- Leg of a small walking robot, between hip and ankle. The same piece serves both sides: 80 a year.
- Datum: middle of the leg on the ankle axis (along y); x left, y back, z up, mm.
- Hip above: double horn flush with the leg's top at z 27, 2 thick, hub Ø7, arms along y trimmed to 21.6, screws y ±7.5. Its centre screw is driven from below.
- Ankle servo: case 22.3 x 11.8, 15.5 deep below the ears, upright, shaft backwards on the axis, ears at y 10.8, ear screws z −8.65 and 19.15. Its lead leaves at the lower end, y −0.7, with an 8 mm plug, and climbs behind the leg.
- Pivot block from the front, y −10.8: 8.4 wide, z 4.2 to −15, 5 thick, 7.85 below z −6.9; screw from the right at z −9.5, y −6.2.
- Foot rolls ±35°: plate 16 below the axis, pin boss at y −11.3, rear cheek at 22.3.
- Load 3.9 N, 22 beside the axis or 38 ahead of the leg's middle; servo stall 0.18 N m.

The foot's plate is 16 mm below the axis and rolls 35° both ways, so the leg ends in a half circle of 8 mm radius that never reaches more than 15 mm down. That leaves at least 1 mm at every angle. Width is 16 mm, just enough for the servo's pocket with walls of about 1.6 mm.

At 80 a year it is printed, in ABS, standing on its top so that lead slot and pivot seat open upward.

The servo goes in from behind with its ears on the rear face. The slot for the pivot block is wide enough for the servo's plug, so the lead is laid in through it before the block closes it. It then leaves by a slot round the lower end and is tied to a saddle on the rear edge.

A 4.6 mm bore runs up to the hip horn for the centre screw and its driver. The horn lies in a groove of its own shape, so its arms carry the torque and the two small screws only hold it. Cells beside the bore save weight.

The part in CadQuery (millimetres):

```python
"""Leg block."""

import math
import cadquery as cq

LEG_TOP = 49
ANKLE_Z = 22
PLAY = 0.2  # between printed pieces
PILOT, CLEAR, PILOT_DEPTH = 1.6, 2.3, 7  # for 2 mm tapping screws
BOSS_D = 5
HEAD_ROOM = 4.6
HORN_PILOT, HORN_PILOT_DEPTH = 1.2, 4.5  # for 1.6 x 6 tapping screws
LEAD_IN = 0.4
SKIN = 1
SERVO_L = 22.3
SERVO_AXIS = 5.9
SERVO_DOWN = 15.5  # case below the ears' seat
EAR_PITCH = 27.8
SERVO_LEAD_Z = -11.5
SERVO_MID = SERVO_AXIS - SERVO_L / 2
EAR_HOLES = (SERVO_MID + EAR_PITCH / 2, SERVO_MID - EAR_PITCH / 2)
POCKET_L, POCKET_W, POCKET_CORNER = 23.8, 12.7, 1  # micro servo pocket, for cases up to 22.8 x 12.2
PILOT_WALL = 1  # between an ear screw's pilot and the pocket or its groove
POCKET_FAR = EAR_HOLES[1] + PILOT / 2 + PILOT_WALL
POCKET_MID, POCKET_NEAR = POCKET_FAR + POCKET_L / 2, POCKET_FAR + POCKET_L
LEAD_NOTCH_W, LEAD_GROOVE = 5, 2.5  # the lead's notch before the pilot, and the depth of its groove beside the pilot
PLUG_SLOT = 8.4  # passes a servo plug
LEAD_WINDOW = 4.5  # across the lead where it leaves the case
HUB_D, HORN_T, HORN_ROOT_R, HORN_TIP_R, HORN_TAPER = 7, 2, 3.3, 2, 16
HORN_PLAY = 0.15
HIP_HORN_SCREW = 7.5
END_PLAY = 0.5
LINK_W, LINK_D, LINK_END = 16, 21.6, 15  # the leg's width, depth, and round end beyond the ankle axis
LEG_STEP, LEG_RAMP = 1, 2  # the front face steps back below the ankle
LEG_SLOT_Y, LEG_SLOT_TOP = (4.75, 9.25), -3.5
LEG_CHANNEL_W, LEG_CHANNEL_TOP = 4.6, -11  # lead's way to the slot
BLOCK_TAIL_T = LINK_D + SERVO_LEAD_Z - LEAD_WINDOW / 2
BLOCK_SCREW = (9.5, 5.9, 4.6)  # under its screw's head
THIN_FLOOR_X = 6.3  # from here on the pocket's floor is thin
RIB = 1.2
FINGER = (3, 2, 5.2)
TIE_W = 2.5
TIE_T = 1
TIE_SLOT = (TIE_T + 1, TIE_W + 1)
LEG_BAR_OUT, LEG_BAR_Z = 1.2, 1  # how far the leg's bar stands out of its right side, and its middle above the ankle


def both(size, middle=0):
    return middle - size / 2, middle + size / 2


def block(xs, ys, zs):
    """A box between three pairs of limits."""
    size = [abs(b - a) for a, b in (xs, ys, zs)]
    return cq.Workplane().box(*size).translate(tuple(sum(pair) / 2 for pair in (xs, ys, zs)))


ANKLE_SERVO = cq.Plane(origin=(0, LINK_D / 2, 0), xDir=(0, 0, -1), normal=(0, 1, 0))


def lead_groove(seat, depth):
    # The lead goes in ahead of its servo. It leaves the case into a notch, which leaves it 1.9 with the case held to the far end,
    # and runs on round the ear screw's pilot into a groove at that side
    wall, floor, edge = PILOT / 2 + PILOT_WALL, POCKET_NEAR + LEAD_GROOVE, POCKET_W / 2
    nose, flank = EAR_HOLES[0] - wall, wall * math.tan(math.radians(22.5))
    corners = [(0, -LEAD_NOTCH_W / 2), (nose, -LEAD_NOTCH_W / 2), (nose, flank), (floor, flank + floor - nose), (floor, edge), (0, edge)]
    return cq.Workplane(seat).polyline(corners).close().extrude(-depth)


def servo_pocket(body, seat):
    # pocket for a micro servo's case, with the pilots of its ear screws
    opening = (
        cq.Workplane(seat)
        .center(POCKET_MID, 0)
        .rect(POCKET_L, POCKET_W)
        .extrude(-SERVO_DOWN - END_PLAY)
        .edges("|Y")
        .fillet(POCKET_CORNER)
    )
    pilots = cq.Workplane(seat).pushPoints([(x, 0) for x in EAR_HOLES]).circle(PILOT / 2).extrude(-PILOT_DEPTH)
    return body.cut(opening).cut(lead_groove(seat, LEAD_WINDOW / 2 - SERVO_LEAD_Z)).cut(pilots)


def pivot_seat(body, seat):
    front = -LINK_D / 2
    # beside the pivot the pocket's floor is thin
    body = body.cut(block(both(POCKET_W), (front + RIB, RIB), (THIN_FLOOR_X, -POCKET_FAR)))
    # slot for the pivot block, which its screw draws against one wall; the servo's plug and lead are laid in through it first
    slot_w = PLUG_SLOT + PLAY
    slot = (
        cq.Workplane(seat)
        .workplane(offset=-LINK_D)
        .center(LINK_END / 2, -PLAY / 2)
        .slot2D(LINK_END + slot_w, slot_w)
        .extrude(BLOCK_TAIL_T + PLAY)
    )
    body = body.cut(slot)
    # blunts the slot's lips
    body = body.cut(block(both(LINK_W), (front, front + BLOCK_TAIL_T + PLAY), both(4 * SKIN, -LINK_END)))
    down, out, deep = BLOCK_SCREW
    screw = cq.Workplane("YZ", origin=(-out, front + deep, -down))
    return body.cut(screw.circle(CLEAR / 2).extrude(out)).cut(screw.circle(HEAD_ROOM / 2).extrude(-LINK_W))


r, front, top = LINK_W / 2, -LINK_D / 2, LEG_TOP - ANKLE_Z
leg = (
    cq.Workplane("XZ")
    .moveTo(-r, top)
    .lineTo(-r, r - LINK_END)
    .threePointArc((0, -LINK_END), (r, r - LINK_END))
    .lineTo(r, top)
    .close()
    .extrude(LINK_D / 2, both=True)
)
leg = leg.cut(
    cq.Workplane("YZ")
    .polyline([(front, LEG_RAMP), (front, -LINK_END), (front + LEG_STEP, -LINK_END), (front + LEG_STEP, -LEG_RAMP)])
    .close()
    .extrude(r, both=True)
)
# slot round the lower end, in which the lead comes out; the ear screw's boss crosses it
leg = leg.cut(
    block(both(LINK_W), LEG_SLOT_Y, (-LINK_END, LEG_SLOT_TOP))
    .cut(block(both(BOSS_D), LEG_SLOT_Y, (LEG_CHANNEL_TOP, LEG_SLOT_TOP)))
)
leg = servo_pocket(leg, ANKLE_SERVO)
leg = pivot_seat(leg, ANKLE_SERVO)
# window for the lead and for the hip screw's driver, and the channel to the slot
leg = leg.cut(block(both(PLUG_SLOT), both(HEAD_ROOM + 1), (-LINK_END, 0)))
leg = leg.cut(block(both(PLUG_SLOT + 2 * LEAD_IN), both(HEAD_ROOM + 1), (-LINK_END, LEG_CHANNEL_TOP - 2)))
leg = leg.cut(block(both(LEG_CHANNEL_W), (0, LEG_SLOT_Y[0]), (-LINK_END, LEG_CHANNEL_TOP)))
for s in (1, -1):  # cells beside the screws
    leg = leg.cut(
        block((s * (HEAD_ROOM / 2 + SKIN), s * (r - RIB)), both(LINK_D - 2 * RIB), (SKIN - POCKET_FAR, top - HORN_T - SKIN))
    )
# saddle on the rear edge, to which the lead is tied; its slope prints without supports and catches nothing
root, bar, (low, high) = LEG_SLOT_Y[1], LINK_D / 2 + TIE_SLOT[0] + FINGER[0], both(FINGER[2] + SKIN, LEG_BAR_Z)
side = cq.Workplane("YZ", origin=(-r - LEG_BAR_OUT, 0, 0))
saddle = side.polyline([(root, low), (bar, low), (bar, high), (root, high + bar - root)]).close().extrude(FINGER[1])
tie_slot = side.center(-front + TIE_SLOT[0] / 2, LEG_BAR_Z).rect(*TIE_SLOT).extrude(FINGER[1])
leg = leg.union(saddle.cut(tie_slot))
# hip horn
hip = cq.Workplane("XY", origin=(0, 0, top))
root, end = HORN_ROOT_R + HORN_PLAY, HORN_TIP_R + HORN_PLAY
arms = [(root, 0), (end, HORN_TAPER), (-end, HORN_TAPER), (-root, 0), (-end, -HORN_TAPER), (end, -HORN_TAPER)]
leg = leg.cut(hip.polyline(arms).close().extrude(-HORN_T))
leg = leg.cut(hip.circle(HUB_D / 2 + HORN_PLAY).extrude(-HORN_T))
leg = leg.cut(hip.circle(HEAD_ROOM / 2).extrude(-top))
leg = leg.cut(
    cq.Workplane("XY", origin=(0, 0, top - HORN_T))
    .pushPoints([(0, HIP_HORN_SCREW), (0, -HIP_HORN_SCREW)])
    .circle(HORN_PILOT / 2)
    .extrude(-HORN_PILOT_DEPTH)
)

result = leg
```
